Each road wheel of a tracked classroom robot trails on one of these levers, which must suit both sides of the robot; 16,000 are needed a year. Measured from the pivot, it holds a pressed-in hub of 8.04 mm diameter at the origin, a wheel axle on an M4 screw 21 mm behind and 18.2 mm below, a spring hook of 1 mm wire 1 mm behind and 16.5 mm above, and a pressed-in 4 mm stop dowel 9.5 mm from the pivot on the line to the hook. The lever swings 20 degrees, the spring pulls up to 38 N, and the wheel pushes up with at most 32 N, 24 mm to the side of the lever.

All four connections lie in one plane, so a flat lever does the job, and turning it over makes the opposite hand. At 16,000 a year it is stamped in a progressive die from 2 mm aluminium 5052. The seats for hub and dowel are then reamed, to 8.00 and 3.98 mm, because a punched hole is too rough for a press fit.

Two tapered legs leave a round boss of 7.5 mm radius. The lower leg ends in a 5 mm radius round the axle screw. The offset wheel load twists it with up to 32 x 24 = 770 N mm, and at 10 mm width the shear is 3 x 770 / (10 x 2²) = 58 MPa, about half of what the alloy bears.

The upper leg carries only the spring and the stop, so it narrows to a 3.2 mm radius round the 2.5 mm hook hole. A 4 mm fillet eases the inner corner between the legs.

The part in FreeCAD (millimetres):

```python
"""Swing arm, laid flat: the pivot at the origin, x to the rear and y up."""

import math
import FreeCAD as App
import Part
from FreeCAD import Vector

SHEET = 2  # thickness
M4_HOLE = 4.3
ARM_AXLE, ARM_EYE = Vector(21, -18.2, 0), Vector(1, 16.5, 0)  # from the pivot
ARM_HUB_R, ARM_AXLE_R, ARM_EYE_R, HOOK_HOLE = 7.5, 5, 3.2, 2.5
ARM_FILLET = 4
HUB_D = 8
STOP_R = 9.5
STOP_D = 4
STOP_PRESS = 0.02


def polar(radius, angle, centre=Vector(0, 0, 0)):
    return centre + Vector(radius * math.cos(math.radians(angle)), radius * math.sin(math.radians(angle)), 0)


def bearing_of(a, b):
    return math.degrees(math.atan2(b.y - a.y, b.x - a.x))


PIVOT = Vector(0, 0, 0)
LEG_ANGLE = bearing_of(PIVOT, ARM_EYE)
STOP_AT = polar(STOP_R, LEG_ANGLE)
STOP_SEAT = STOP_D - STOP_PRESS


def arm_outline(allowance=0):
    """At allowance 0 the seats of hub and dowel have their reamed size; for the punched blank, give the reamer's allowance on diameter."""
    # bearings of the points where the straight sides touch the round ends
    axle_angle = bearing_of(PIVOT, ARM_AXLE)
    axle_open = math.degrees(math.acos((ARM_HUB_R - ARM_AXLE_R) / ARM_AXLE.Length))
    eye_open = math.degrees(math.acos((ARM_HUB_R - ARM_EYE_R) / ARM_EYE.Length))
    axle_low, axle_high = axle_angle - axle_open, axle_angle + axle_open
    eye_front, eye_back = LEG_ANGLE - eye_open, LEG_ANGLE + eye_open

    # the fillet between the legs touches both of their inner sides
    middle = (axle_high + eye_front) / 2
    half = math.radians((axle_high - eye_front) / 2)
    fillet_centre = polar((ARM_HUB_R + ARM_FILLET) / math.cos(half), middle)

    # centre, radius, and the bearings of start, middle and end
    arcs = [
        (PIVOT, ARM_HUB_R, eye_back, (eye_back + axle_low + 360) / 2, axle_low),
        (ARM_AXLE, ARM_AXLE_R, axle_low, axle_angle, axle_high),
        (fillet_centre, ARM_FILLET, axle_high + 180, middle + 180, eye_front + 180),
        (ARM_EYE, ARM_EYE_R, eye_front, LEG_ANGLE, eye_back),
    ]
    points = [[polar(radius, angle, centre) for angle in angles] for centre, radius, *angles in arcs]
    edges = []
    for i, (start, through, end) in enumerate(points):
        following = points[(i + 1) % len(points)][0]
        edges.append(Part.Arc(start, through, end).toShape())
        edges.append(Part.LineSegment(end, following).toShape())

    wires = [Part.Wire(edges)]
    for centre, diameter in (
        (PIVOT, HUB_D - allowance),
        (STOP_AT, STOP_SEAT - allowance),
        (ARM_AXLE, M4_HOLE),
        (ARM_EYE, HOOK_HOLE),
    ):
        wires.append(Part.Wire([Part.makeCircle(diameter / 2, centre)]))
    return Part.makeFace(wires, "Part::FaceMakerBullseye")


arm = arm_outline().extrude(Vector(0, 0, SHEET))

result = arm
Part.show(result)
```
